On each side of a leg brace, this upright joins the ankle joint to the calf section, which slides on it for height. Heights count from the ankle axis. The joint's seat starts at 14 mm, is 19.15 mm wide and 6 mm deep with 3 mm corners, and has M4 threads at 22 and 38 mm. The calf guide's slot is 19.15 × 6.15 mm, with its floor 15.5 mm further out than the seat's; at the lowest setting its mouth is at 90 mm and its end stop, which has 3 mm corners too, at 179 mm, and it rises by 50 mm from there. The therapist must be able to read the setting. Each upright takes 50 N·m fore and aft at every hard step, indoors and in sweat. We make 300 a year.

The sideways step must fit between the upper screw and the guide's mouth, about 47 mm. A gentle joggle of 15° on 60 mm radii would take 74 mm. At 26° on 30 mm inside radii it takes 47 mm and ends just at the mouth. That is too tight to bend in 7075-T6, so the bar is milled on edge from plate.

The slope turns 22 N·m of the load into torsion, and the 19 × 6 mm section sees about 1.73 × 22,000 / (0.27 × 19 × 6²) = 205 MPa. Yield is near 500 MPa, hence this alloy. But the load returns at every step, so fatigue decides. Swinging from nought to 205 MPa is 103 MPa each way about a mean of 103 MPa. With a fatigue strength near 160 MPa and a tensile strength near 570 MPa, that uses 103/160 + 103/570 = 0.82 of what the alloy bears in dry air, a margin of only 1.2. It is left bare, so its life in sweat is to be tested before a patient wears it.

The bar is 165 mm long and meets the stop at the lowest setting. Its two holes are countersunk. Its corners are chamfered by 3 mm, to clear the 3 mm corners of the seat and, at the lowest setting, of the guide; the ends of 2 mm chamfers would stand about 0.14 mm into them. A bevel at the top leads it into the guide. Eleven scale marks, 5 mm apart and 0.15 mm deep, lie on the middle of the face, where fore-and-aft bending is least.

CAD program (OpenSCAD, mm):

```openscad
// Ankle bar. X runs up the bar from its lower end, 14 mm over the ankle axis; Z points outward from the seat's floor.

$fn = 96;
eps = 0.01;

ANKLE_Y = 53;
CALF_Y = 71.5;
CALF_TRAVEL = [0, 50];
M4_CLEAR = 4.5;
M4_SINK = 9;
// width and thickness milled to h11; the corners clear those of seat and guide
BAR_W = 19;
BAR_T = 6;
BAR_CORNER = 3;
BAR_BEVEL = 2;
BAR_HOLES = [8, 24];  // from the end at the joint
ANKLE_JOGGLE = [43, 26, 30];  // start over the ankle axis, angle, inner radius
// round-bottomed height scales on the outer face, along the neutral axis
TICK_STEP = 5;
TICK_L = 5;
TICK_R = 0.5;
TICK_DEPTH = 0.15;
ANKLE_SEAT = 14;
WEB = 6;
CALF_GUIDE_Z = 182;
CALF_GUIDE = [-92, 112];

length = CALF_GUIDE_Z - WEB / 2 + CALF_TRAVEL[0] - ANKLE_SEAT;
reading = CALF_GUIDE_Z + CALF_GUIDE[0] - ANKLE_SEAT + TICK_R;
step = CALF_Y - ANKLE_Y - BAR_T / 2;
at = ANKLE_JOGGLE[0] - ANKLE_SEAT;
angle = ANKLE_JOGGLE[1];
radius = ANKLE_JOGGLE[2];
face = step + BAR_T;


function arc(centre, r, from, to, n = 26) =
    [for (i = [0:n]) let (a = from + (to - from) * i / n) centre + r * [cos(a), sin(a)]];


// Side view of the bent bar, with the bevel at its top; both ends run on by eps.
module joggle() {
    slant = (step - (2 * radius + BAR_T) * (1 - cos(angle))) / sin(angle);
    lower = [at, radius + BAR_T];
    upper = [at + (2 * radius + BAR_T) * sin(angle) + slant * cos(angle), step - radius];
    polygon(concat(
        [[-eps, 0]],
        arc(lower, radius + BAR_T, -90, angle - 90),
        arc(upper, radius, angle + 90, 90),
        [[length + eps, step],
         [length + eps, face - BAR_BEVEL - eps],
         [length - BAR_BEVEL, face]],
        arc(upper, radius + BAR_T, 90, angle + 90),
        arc(lower, radius, angle - 90, -90),
        [[-eps, BAR_T]]
    ));
}


module bar_plan() {
    translate([length / 2, 0])
        hull() {
            square([length, BAR_W - 2 * BAR_CORNER], center = true);
            square([length - 2 * BAR_CORNER, BAR_W], center = true);
        }
}


module tick() {
    rotate([90, 0, 0])
        hull() {
            cylinder(r = TICK_R, h = TICK_L, center = true, $fn = 32);
            for (s = [-1, 1])
                translate([0, 0, s * TICK_L / 2])
                    sphere(TICK_R, $fn = 32);
        }
}


// Flat bar that steps outward. Its outer face has the scale, and a bevel at the top that leads it into the guide.
module upright() {
    difference() {
        intersection() {
            rotate([90, 0, 0])
                linear_extrude(BAR_W + 2 * eps, center = true)
                    joggle();
            translate([0, 0, -eps])
                linear_extrude(face + 2 * eps)
                    bar_plan();
        }
        for (x = [CALF_TRAVEL[0]:TICK_STEP:CALF_TRAVEL[1]])
            translate([reading + x, 0, face + TICK_R - TICK_DEPTH])
                tick();
    }
}


module countersunk_hole() {
    translate([0, 0, -eps])
        cylinder(d = M4_CLEAR, h = BAR_T + 2 * eps);
    translate([0, 0, BAR_T - M4_SINK / 2])
        cylinder(r1 = 0, r2 = M4_SINK / 2 + eps, h = M4_SINK / 2 + eps);
}


difference() {
    upright();
    for (x = BAR_HOLES)
        translate([x, 0, 0])
            countersunk_hole();
}
```
